- The screen of a portable player swivels on this piece, which anchors the hinge in a plastic base.
- Datum: swivel axis; y rearward, z = 0 at the underside.
- Through the axis passes an 8.0 mm shaft. A tube post, 11.1 mm outside and 8.1 inside, rubs on the top; a washer turning with the shaft rubs underneath. Springs press both on with 410 N.
- The washer has an 11.6 mm hub and a lug 160.3° wide, out to 8.5 mm radius. It must be stopped after 180° of travel, with the stop straight ahead of the axis (-y).
- Worst stop load: 1.47 N m, from 10 N at the far edge of the screen when it lies flat.
- 2 mm screws into plastic bosses at (±15.5, -8) and (±15.5, -0.5); two case screws pass at (±23, -7.4).
- The case wall lies about 2.7 mm behind the axis and bulges to 9 mm radius round it.
- Quantity: 100,000 a year.

This plate is bearing, anchor and end stop together. I press it from 1.52 mm 16MnCr5 and case-harden it, because two parts rub on it at 410 N; nickel keeps rust off.

The plate is 53 mm wide, to reach all six screws, and runs from 11 mm ahead of the axis to 2.5 mm behind. A 7.5 mm radius lobe carries the rubbing ring round the 8.2 mm bore into the bulge of the case.

The stop is a 2.5 mm peg pushed 0.9 mm down out of the plate in the same tool, so there is no pin to fit or lose. At 7.3 mm radius it clears the washer's hub by 0.25 mm. It takes 1.47 N m / 7.2 mm = 204 N, or 42 MPa in shear over its 4.9 mm². The peg covers 19.7° as seen from the axis; with the 160.3° lug that leaves exactly 180°. The matching hollow on top is 0.9 mm deep, and 0.62 mm of the thickness still ties the peg to the plate.

The part in CadQuery (millimetres):

```python
"""Foot plate."""

import cadquery as cq

CLEAR = 2.3
HINGE_Y = 71
PLATE_T = 1.52
SWIVEL_D = 8
FOOT_PLATE, FOOT_LOBE, FOOT_BORE, FOOT_SCREWS = (53, -11, 2.5), 7.5, SWIVEL_D + 0.2, [(x, y) for x in (-15.5, 15.5) for y in (-8, -0.5)]
PILLARS = [(-23, 63.6), (23, 63.6)]
PEG_D = 2.5
PEG_R = 7.3
PEG_H = 0.9
FOOT_HOLES = FOOT_SCREWS + [(x, y - HINGE_Y) for x, y in PILLARS]

w, front, rear = FOOT_PLATE

plate = (
    cq.Workplane("XY")
    .moveTo(0, (front + rear) / 2)
    .rect(w, rear - front)
    .extrude(PLATE_T)
    .union(cq.Workplane("XY").circle(FOOT_LOBE).extrude(PLATE_T))
    .edges("|Z")
    .fillet(1.5)
)

plate = (
    plate.faces(">Z")
    .workplane(origin=(0, 0, 0))
    .hole(FOOT_BORE)
    .pushPoints(FOOT_HOLES)
    .hole(CLEAR)
)

# half-sheared stop peg
peg = cq.Workplane("XY").moveTo(0, -PEG_R).circle(PEG_D / 2).extrude(-PEG_H)
recess = (
    cq.Workplane("XY")
    .workplane(offset=PLATE_T)
    .moveTo(0, -PEG_R)
    .circle(PEG_D / 2)
    .extrude(-PEG_H)
)

result = plate.union(peg).cut(recess)
```
